Design the body of our smallest air suction cup, Ø25 outside and as low as its neighbours allow. Air jets cross a dish in its face and hold a workpiece with 4 N. All heights start at the rim plane.

- Nozzle: Ø13 head seated at 2 mm. Air leaves its stem from 2 to 3.5 mm and enters grooves that begin inside Ø10.5. M8 × 0.5 thread from 3.5 to 6.5 mm, tightened from the back with a 4 × 0.8 mm blade.
- Air fitting: M5, central in the back, 5 mm stud.
- Bracket: four M2.5 screws in the back on Ø20, the first at 45°.
- Three rubber pads in the rim on Ø20.5, the first at 30°: Ø3 heads, stems 3 mm long with Ø2 barbs.

Proof pressure is 0.75 MPa. The colour is bright blue and must not flake. Quantity: 1,000 a year.

Room is the problem here. Leaving 5.5 mm free for the stud, above a nozzle that ends at 6.5 mm, gives a height of 12 mm. The port has a Ø5.6 counterbore 0.8 mm deep, then 3.9 mm of M5 thread, just under five turns.

The dish opens to Ø17. That leaves a 3.5 mm flat rim, enough for the Ø3 pads with 0.25 mm on each side. For 4 N the dish needs a mean suction of 18 kPa.

Screw holes and pad holes share nearly the same circle. The M2.5 holes end 6.7 mm under the back and the pad holes 5 mm above the rim, so they miss each other by 0.3 mm in height and 0.8 mm sideways.

6061-T6 bar suits 1,000 a year without a die, and takes a blue anodised coat that does not flake. Rim, cone and nozzle seat are turned in one chucking.

CAD program (build123d, mm):

```python
"""Body 25."""

from math import radians, tan
from types import SimpleNamespace as Sizes
from build123d import *

M5 = Sizes(name="M5", d=5, pitch=0.8, drill=4.2, angle=60)  # ISO 261, as is the next
M2_5 = Sizes(name="M2.5", d=2.5, pitch=0.45, drill=2.05, angle=60)
M8_FINE = Sizes(name="M8x0.5", d=8, pitch=0.5, drill=7.5, angle=60)  # DIN 13
SMALL_PORT = Sizes(thread=M5, mouth_d=6, step_d=5.6, step_h=0.8)
SMALL_STEM = Sizes(
    thread=M8_FINE, h=4.5, neck_d=4.8, tip_chamfer=0.4, newton_metres=0.5, room_h=0.8,
    slots=2, slot_w=1.5, slot_l=5.6, funnel_d=3,  # for a 4 x 0.8 blade
)
SMALL_PAD = Sizes(d=3, head_h=0.6, stem_d=1.65, stem_h=3, barb_d=2, barb_h=1.1, hole_d=1.6, hole_h=5)
PADS, PAD_ANGLE = 3, 30  # evenly spaced
CUP_25 = Sizes(
    d=25, h=12, rim_chamfer=0.5, port=SMALL_PORT, stem=SMALL_STEM, pad=SMALL_PAD,
    mount=M2_5, mount_circle=20, mount_mouth_d=3,
    dish_d=17, floor_d=14, head_d=13, pad_circle=20.5,
    dish_h=2, chamber_d=10.5, jets=9, jet_h=0.2,
    lift_newtons=4, payload_kg=0.25,
)
BACK_CHAMFER = 0.5
LIP = 0.5  # 45 degree ramp from the cone to the rim
LEAD_IN = 0.3
STEM_LEAD_IN = 0.1  # the mouth of the nozzle's thread is chamfered from its core to this far outside it
MOUNTS, MOUNT_ANGLE = 4, 45
MOUNT_DEPTH = 2  # full thread, in diameters
TAP_ROOM = 3  # drilled past the thread, in pitches
DRILL_POINT = 140
CHAMBER_H = 1.5  # the body's ring chamber, and the nozzle's neck within it
RELIEF, RELIEF_H = 0.2, 1.5  # groove at the end of the nozzle's thread in the body: depth beyond the thread, and width


def point_h(d):
    """Length of a drill's point."""
    return d / 2 / tan(radians(DRILL_POINT / 2))


def mount_depths(cup):
    """Depth of a mounting hole's thread, and of its tap drill's full diameter."""
    thread_h = MOUNT_DEPTH * cup.mount.d
    return thread_h, thread_h + TAP_ROOM * cup.mount.pitch


def shoulder_z(cup):
    """Where the nozzle's bore ends and the port's thread begins."""
    return cup.dish_h + cup.stem.h + cup.stem.room_h


def circle_at(part, d, z):
    """The part's round edge of diameter d at height z."""
    circles = part.edges().filter_by(GeomType.CIRCLE)
    return [edge for edge in circles if abs(2 * edge.radius - d) < 1e-3 and abs(edge.arc_center.Z - z) < 1e-3]


cup = CUP_25

port, stem, mount, pad = cup.port, cup.stem, cup.mount, cup.pad
thread_h, drill_h = mount_depths(cup)
with BuildPart() as body:
    with BuildSketch():
        Circle(cup.d / 2)
    extrude(amount=cup.h)
    chamfer(circle_at(body, cup.d, cup.h), BACK_CHAMFER)
    chamfer(circle_at(body, cup.d, 0), cup.rim_chamfer)

    # Conical dish; the nozzle seats on its floor
    with BuildSketch(Plane.XZ):
        Polygon((0, 0), (cup.dish_d / 2, 0), (cup.dish_d / 2 - LIP, LIP), (cup.floor_d / 2, cup.dish_h), (0, cup.dish_h), align=None)
    revolve(axis=Axis.Z, mode=Mode.SUBTRACT)

    # Ring chamber, and the nozzle's thread with its relief
    with Locations(Pos(0, 0, cup.dish_h) * Rot(180, 0, 0)):
        CounterBoreHole(stem.thread.d / 2, cup.chamber_d / 2, CHAMBER_H, stem.h)
    chamfer(circle_at(body, stem.thread.d, cup.dish_h + CHAMBER_H), STEM_LEAD_IN)
    with BuildSketch(Plane.XY.offset(shoulder_z(cup))):
        Circle(stem.thread.d / 2 + RELIEF)
    extrude(amount=-RELIEF_H, mode=Mode.SUBTRACT)

    # Port, with a step in its mouth, and blind mounting threads
    with Locations((0, 0, cup.h)):
        CounterSinkHole(port.thread.d / 2, port.mouth_d / 2, counter_sink_angle=90)
        if port.step_h:
            Hole(port.step_d / 2, port.step_h)
        with PolarLocations(cup.mount_circle / 2, MOUNTS, MOUNT_ANGLE):
            CounterSinkHole(mount.d / 2, cup.mount_mouth_d / 2, thread_h, counter_sink_angle=90)
            Hole(mount.drill / 2, drill_h)
            with Locations((0, 0, -drill_h)):
                Cone(0, mount.drill / 2, point_h(mount.drill), align=(Align.CENTER, Align.CENTER, Align.MAX), mode=Mode.SUBTRACT)

    # Holes for the pads
    with PolarLocations(cup.pad_circle / 2, PADS, PAD_ANGLE):
        with Locations(Rot(180, 0, 0)):
            CounterSinkHole(pad.hole_d / 2, pad.hole_d / 2 + LEAD_IN, pad.hole_h, counter_sink_angle=90)

result = body.part
```
